In the end cap of a ball guide, 2 mm balls make a half turn on each side. The cap forms the outer wall. This piece forms the inner walls. Datum: the body's end face, the rail's foot and centre plane.

- Ball path: 1.65 mm radius about a point 6.46 mm out and 4.16 mm up, in a plane sloping 12 degrees down and out. Balls need 0.2 mm of clearance.
- Halfway from the loaded row to the turn's crest, a wire ramp can intrude up to about 0.15 mm from the outer side.
- Room in the cap: half-round pockets of 1 mm radius, 6.46 mm out, from 2.7 to 6.1 mm up; above that, a rebate 0.8 mm deep and 19.6 mm wide, up to 9.6 mm.
- Cap pegs, 1.28 mm across, stand 8.2 mm out and 8.1 mm up. M1.6 screws pass 5.5 mm out and 7.9 mm up.
- The rail below is 9 mm wide and 6.5 mm high.
- It must hold the balls, which go in greased, in the cap before the cap is fitted. Yearly need: 100,000.

One piece serves both turns: a 0.8 mm bridge over the rail carries two half-round walls, so there is a single part to handle. It is moulded in acetal, which slides well on steel.

Each wall is 0.95 mm in radius, 0.05 mm under its pocket. A channel of 1.1 mm radius is cut round it along the ball path, which gives the 0.2 mm of clearance and leaves a waist of 0.55 mm radius. Opposite the wire's ramp, a flat 0.15 mm deep gives back the room that the ramp takes.

Holes of 1.2 mm grip the 1.28 mm pegs, so the guide stays on the cap as soon as it is pressed on. It does not hold the balls by itself: both mouths of each turn stay open, 2.2 mm wide, and a dry 2 mm ball can roll out. Only the grease keeps the balls in the turns until the cap is on the body, so none may go in dry. The screws pass through 1.8 mm holes.

The flat back is the mould's parting face, and nothing is undercut from it. The gate sits on top of the bridge, away from the balls.

CAD program (OpenSCAD, mm):

```openscad
// Return guide.

$fn = 96;

RAIL_W = 9;
RAIL_H = 6.5;
RAIL_CHAMFER = 0.3;
RACE_Y = 4.85;  // centre line of a loaded row
RACE_Z = 4.5;
TURN_R = 1.65;
RETURN_D = 2.2;
LOOP_TILT = 12;  // each loop slopes down and out, so that its return bore passes under the table's threads
TURN_Y = RACE_Y + TURN_R * cos(LOOP_TILT);
TURN_Z = RACE_Z - TURN_R * sin(LOOP_TILT);
PEG_D = 1.2;
PEG_Y = 8.2;
PEG_Z = 8.1;
SCREW_Y = 5.5;
SCREW_Z = 7.9;
SCREW_HOLE = 1.8;
CAP_W = 19.6;
CAP_TOP = 9.6;
CAP_CHAMFER = 0.7;
CAP_GAP = 0.25;  // to the rail
BRIDGE_T = 0.8;
BRIDGE_Z = 6.1;
GUIDE_R = 1;  // half-round inner walls
GUIDE_Z = 2.7;
GUIDE_PLAY = 0.05;
GUIDE_RELIEF = 0.15;  // depth of a flat on each, opposite the wire's ramp
RAMP_ANGLE = 45;
eps = 0.01;

module both_sides(y, z) {
    for (side = [1, -1])
        translate([side * y, z]) children();
}

// Rectangle centred on the y axis, with its two upper corners chamfered.
module chamfered_top(width, bottom, top, c) {
    w = width / 2;
    polygon([[-w, bottom], [w, bottom], [w, top - c], [w - c, top], [c - w, top], [-w, top - c]]);
}

// The rail's outline without its grooves, grown by gap.
module rail_room(gap) {
    chamfered_top(RAIL_W + 2 * gap, -gap, RAIL_H + gap, RAIL_CHAMFER + gap * (2 - sqrt(2)));
}

module bridge() {
    rotate([90, 0, 90])
        linear_extrude(BRIDGE_T)
            difference() {
                chamfered_top(CAP_W, BRIDGE_Z, CAP_TOP, CAP_CHAMFER);
                rail_room(CAP_GAP);
                both_sides(SCREW_Y, SCREW_Z) circle(d = SCREW_HOLE);
                both_sides(PEG_Y, PEG_Z) circle(d = PEG_D);
            }
}

// Half-round wall, rooted in the bridge.
module inner_wall(side) {
    difference() {
        translate([0, side * TURN_Y, GUIDE_Z + GUIDE_PLAY])
            linear_extrude(BRIDGE_Z - GUIDE_Z - GUIDE_PLAY + eps)
                intersection() {
                    circle(GUIDE_R - GUIDE_PLAY);
                    translate([0, -GUIDE_R]) square([GUIDE_R, 2 * GUIDE_R]);
                }
        // the root stays within the bridge's thickness
        translate([BRIDGE_T, side * TURN_Y - GUIDE_R, BRIDGE_Z])
            cube([GUIDE_R, 2 * GUIDE_R, 1]);
        // each turn lies in the plane of its loop
        translate([0, side * TURN_Y, TURN_Z])
            rotate([-side * LOOP_TILT, 0, 0]) {
                rotate_extrude()
                    translate([TURN_R, 0]) circle(d = RETURN_D);
                rotate([0, 0, side * (RAMP_ANGLE - 90)])
                    translate([TURN_R - GUIDE_RELIEF, 0, 0])
                        rotate([90, 0, 0])
                            cylinder(d = RETURN_D, h = RETURN_D, center = true);
            }
    }
}

union() {
    for (side = [1, -1]) inner_wall(side);
    bridge();
}
```
